- Hides and guards the connectors on the flank of a small motor. Two cables leave through its front.
- Datum: z outwards from the motor's axis, flank at z 21; x across; y backwards, with y 0 one millimetre behind a belt cover.
- Cables: Ø6.2 at x ±3.3, z 26.7, swinging outwards and down as they leave.
- Inside: a bracket 23.2 wide from y 0 to 29, up to z 32.2; two screw heads, Ø4.7, at x ±9, y 12, up to z 33.1; a connector at x −11.5 to −5.5, up to z 32 as far back as y 39. Thin leads come in from the rear and pass between the motor pad's two threads, within x −2.8 to 3.1 and z 26 to 29.3.
- Fixing: M2.5 threads in a motor pad (z 23.5) at x ±8, y 45.25, and in a steel bar (top z 31.7) at x 0, y 12.
- Behind, at y 51.7, a hood continues the shape: 35 wide, z 33.7.
- Room outwards to z 45.
- A 50 N cable tug may put about 70 N on the front fixing.
- Warm motor; 1,500 a year.

The duct is a drafted shell in ABS, 35 mm wide and 51.5 mm long with 1.8 mm walls, open towards the motor so that it leaves the mould in that direction. Its roof falls from z 36 at the mouth to 33.7 at the rear: high enough over the connectors, and flush with the hood.

Inner walls on both sides of the bracket reach to 0.3 mm from the motor and keep the cores in. At the mouth a collar and these walls narrow the opening to about 24 mm around the cables. Solid, it would sink as it cools, so three pockets core it out; one slide forms mouth and pockets.

Screws sit in wells on bosses that stand on the metal. Two hold the rear. The third ties the mouth to the steel bar, because a tugged cable would lift an edge held only at the far end. Washers spread 120 N over 21.7 mm², 5.5 MPa. The front screw's head stands about 1 mm proud.

The model, in CadQuery:

```python
"""Cable duct."""

from math import radians, tan
import cadquery as cq

BODY_FRONT = 22
DRAFT = 1
PLAY = 0.3  # round moulded, extruded and sawn faces that locate nothing
CLEAR = {2.5: 2.9, 3: 3.4, 4: 4.5}
SIDES = (1, -1)
FRAME = 42
FRONT_BELL, STACK, REAR_BELL = 8.5, 22, 22
MOTOR_L = FRONT_BELL + STACK + REAR_BELL
MOTOR_BACK = BODY_FRONT + MOTOR_L
LUG_OUT = 23.5
LUG_L = 12.5
WALL = 1.8
SPOT_D = 6.4
DUCT_HALF, DUCT_IN, DUCT_OUT, DUCT_R = 17.5, 24.5, 36, 7
DUCT_FALL = 2.3
DUCT_Y = 23
DUCT_L = MOTOR_BACK - DUCT_Y
LINER_HALF, LINER_OUT, LINER_R, LINER_WALL, LINER_L, COLLAR_L = 12.3, 31.6, 4, 1.2, 37, 6
MOUTH_RIB, MOUTH_FROM = 9, 27
DUCT_SCREWS = [(8 * s, DUCT_L - LUG_L / 2) for s in SIDES]
DUCT_SEAT = LUG_OUT + WALL
BRACKET_W = 23.2
BRACKET_T = 3
BRACKET_Z = FRAME / 2 + BRACKET_T
CABLE_D = 6.2
GRIP_Y = 12
GRIP_SQUEEZE = 0.8
GRIP_BAR = (BRACKET_W, 6, 2.28)
GRIP_Z = BRACKET_Z + CABLE_D - GRIP_SQUEEZE
BAR_TOP = GRIP_Z + GRIP_BAR[2]
MOUTH_SEAT = BAR_TOP + 2.2  # a third screw holds the duct's mouth to the steel bar: a tug of 50 N puts 68 N on it
DUCT_BOSSES = [*[(x, y, LUG_OUT, DUCT_SEAT) for x, y in DUCT_SCREWS], (0, GRIP_Y, BAR_TOP, MOUTH_SEAT)]


def lean(depth, angle=DRAFT):
    return depth * tan(radians(angle))


def post(x, y, d, z0, z1):
    """A moulded boss or cored hole, d across at z0 and wider by its draft at z1."""
    cone = cq.Solid.makeCone(d / 2, d / 2 + lean(z1 - z0), z1 - z0, cq.Vector(x, y, z0))
    return cq.Workplane(obj=cone)


def rib(x, y, w, h, z0, z1, plane="XY", angle=DRAFT):
    """A moulded rib, box or pocket, w x h at z0 and smaller by its draft at z1."""
    less = lean(abs(z1 - z0), angle)
    return (
        cq.Workplane(plane)
        .workplane(offset=z0)
        .center(x, y)
        .rect(w, h)
        .workplane(offset=z1 - z0)
        .rect(w - 2 * less, h - 2 * less)
        .loft(ruled=True)
    )


def arch(half, top, r, low):
    """A drafted arch section, open toward the motor."""
    narrow = half - lean(top - low, 0.6)
    corners = [(half, low), (narrow, top), (-narrow, top), (-half, low), (half, low)]
    return cq.Sketch().polygon(corners).vertices(">Y").fillet(r).reset()


def arch_loft(front, back, length):
    """A run from one arch section at y = 0 to another at y = length."""
    return (
        cq.Workplane("XZ")
        .placeSketch(front, back.moved(cq.Location(cq.Vector(0, 0, -length))))
        .loft(ruled=True)
    )


def duct_run(inset, low):
    front, back = [
        arch(DUCT_HALF - inset, top - inset, DUCT_R - inset, low)
        for top in (DUCT_OUT, DUCT_OUT - DUCT_FALL)
    ]
    return arch_loft(front, back, DUCT_L)


def duct_room():
    """What lies inside the duct's shell and the collar at its mouth."""
    collar = (
        cq.Workplane("XZ")
        .placeSketch(arch(LINER_HALF, LINER_OUT, LINER_R, FRAME / 2))
        .extrude(-(COLLAR_L + 1))
    )
    return (
        duct_run(WALL, FRAME / 2)
        .intersect(rib(0, COLLAR_L + DUCT_L / 2, 3 * DUCT_HALF, DUCT_L, FRAME / 2, DUCT_OUT))
        .union(collar)
    )


def duct_pockets():
    """Three pockets that core out the collar from the mouth."""
    deep = COLLAR_L - WALL
    insets = (LINER_WALL, LINER_WALL + lean(deep))
    outer = [arch(DUCT_HALF - k, DUCT_OUT - k, DUCT_R - k, MOUTH_FROM + k - LINER_WALL) for k in insets]
    inner = [arch(LINER_HALF + k, LINER_OUT + k, LINER_R + k, DUCT_IN) for k in insets]
    pockets = arch_loft(*outer, deep).cut(arch_loft(*inner, deep))
    for s in SIDES:
        pockets = pockets.cut(rib(MOUTH_RIB * s, LINER_OUT, LINER_WALL, 10, -deep, 0, plane="XZ"))
    return pockets


def duct_wells():
    wells = cq.Workplane()
    for x, y, foot, floor in DUCT_BOSSES:
        wells = wells.union(post(x, y, SPOT_D, floor, DUCT_OUT))
        wells = wells.union(post(x, y, CLEAR[2.5], foot, floor))
    return wells


def duct_fittings():
    """Inner walls that reach down to the motor on each side of the harness bracket, and the screw bosses."""
    fittings = cq.Workplane()
    for s in SIDES:
        fittings = fittings.union(
            rib((LINER_HALF + 0.45) * s, LINER_L / 2 - 1, LINER_WALL + 0.6, LINER_L + 2, DUCT_OUT, FRAME / 2 + PLAY, angle=0.7)
        )
    for x, y, foot, _ in DUCT_BOSSES:
        fittings = fittings.union(post(x, y, SPOT_D + 2.6, foot, DUCT_OUT))
    return fittings.intersect(duct_run(WALL / 2, FRAME / 2))


result = (
    duct_run(0, DUCT_IN)
    .intersect(rib(0, 0, 3 * DUCT_HALF, 2 * DUCT_L - 0.1, DUCT_IN, DUCT_OUT + 1, angle=0.6))
    .cut(duct_room())
    .union(duct_fittings())
    .cut(duct_pockets())
    .cut(duct_wells())
)
```
